- Stops a level motor shelf from tilting where it meets an upright gantry plate. Two stand under each shelf, one on each side of the motor.
- Datum: the corner of the shelf's underside and the gantry's front face.
- Shelf and gantry are 3 mm plates, each with two slots at 21 mm centres for 7 mm tabs and an M3 hole between. The set's middle is 24.5 mm from the corner in both.
- The motor hangs 29.5 mm ahead of the gantry and is 42.3 mm square. The gusset's middle plane is 24.5 mm beside its axis.
- The table is 49 mm below the shelf; the shelf reaches 49.5 mm forward.
- Load: motor and print beam, 18 N down on the motor's axis.
- Indoors. 1,200 a year.

18 N at 29.5 mm is 0.53 N m. Even if one gusset took it all, the force at a joint 24.5 mm from the corner would be 22 N, which an M3 screw holds easily. Stiffness and room decide the shape.

A laser-cut triangle of 3 mm S235 fits the slots as they are. It is tumbled and powder coated. Its legs are 48 mm, nearly the full height and depth on offer, and leave 1 mm over the table. The tips are 2.5 mm blunt and rounded, so there is no point to cut a hand.

Both edges have the same joint: two tabs, and a cross-shaped slot that traps an M3 lock nut 3 mm in.

The plate clears the motor by 1.85 mm. The nut is wider than the plate, and its corners come within 0.2 mm of the motor, so this is the spot to check at assembly.

The part in FreeCAD (millimetres):

```python
"""Shelf gusset."""

import FreeCAD as App
import Part
from FreeCAD import Vector

T = 3  # plate thickness
TAB_W = 7
TAB_PITCH = 21
TAB_LEAD_IN = 0.5
M3_HOLE = 3.4
NUT_SEAT = 3  # from the edge to the face that the nut bears on
NUT_POCKET_W = 5.9
LOCK_NUT_POCKET = 4.4
SCREW_SLOT = 10  # room for the screw's tip
GUSSET_LEG, GUSSET_TIP, GUSSET_JOINT = 48, 2.5, 24.5


def edge_at(x, y, facing):
    """A joint on a plate's edge; its tabs point to the side named."""
    angle = {"up": 0, "left": 90, "down": 180, "right": 270}[facing]
    return App.Placement(Vector(x, y, 0), App.Rotation(Vector(0, 0, 1), angle))


GUSSET_TOP_JOINT, GUSSET_BACK_JOINT = edge_at(-GUSSET_JOINT, 0, "up"), edge_at(0, -GUSSET_JOINT, "right")


def outline(*corners):
    """A plate through corners (x, y), rounded at those given as (x, y, radius)."""
    points = [Vector(c[0], c[1], 0) for c in corners]
    plate = Part.Face(Part.makePolygon(points + points[:1])).extrude(Vector(0, 0, T))
    for x, y, radius in (c for c in corners if len(c) == 3):
        middle = Vector(x, y, T / 2)
        edges = [e for e in plate.Edges if e.CenterOfMass.distanceToPoint(middle) < 0.001]
        plate = plate.makeFillet(radius, edges)
    return plate


def tabs():
    pair = []
    for x in (-TAB_PITCH / 2, TAB_PITCH / 2):
        left, right = x - TAB_W / 2, x + TAB_W / 2
        profile = Part.makePolygon([
            Vector(left, 0, 0),
            Vector(right, 0, 0),
            Vector(right, T - TAB_LEAD_IN, 0),
            Vector(right - TAB_LEAD_IN, T, 0),
            Vector(left + TAB_LEAD_IN, T, 0),
            Vector(left, T - TAB_LEAD_IN, 0),
            Vector(left, 0, 0),
        ])
        pair.append(Part.Face(profile).extrude(Vector(0, 0, T)))
    return pair


def nut_slot(pocket=LOCK_NUT_POCKET, seat=NUT_SEAT):
    """The cross-shaped slot for an M3 screw and its nut, 5.5 across flats."""
    screw = Part.makeBox(M3_HOLE, SCREW_SLOT, T, Vector(-M3_HOLE / 2, -SCREW_SLOT, 0))
    nut = Part.makeBox(NUT_POCKET_W, pocket, T, Vector(-NUT_POCKET_W / 2, -seat - pocket, 0))
    return screw.fuse(nut).removeSplitter()


gusset = outline((0, 0), (-GUSSET_LEG, 0), (-GUSSET_LEG, -GUSSET_TIP, 2), (-GUSSET_TIP, -GUSSET_LEG, 2), (0, -GUSSET_LEG))
for joint in (GUSSET_TOP_JOINT, GUSSET_BACK_JOINT):
    gusset = gusset.fuse([tab.transformed(joint.toMatrix()) for tab in tabs()])
    gusset = gusset.cut(nut_slot().transformed(joint.toMatrix()))

result = gusset.removeSplitter()
Part.show(result)
```
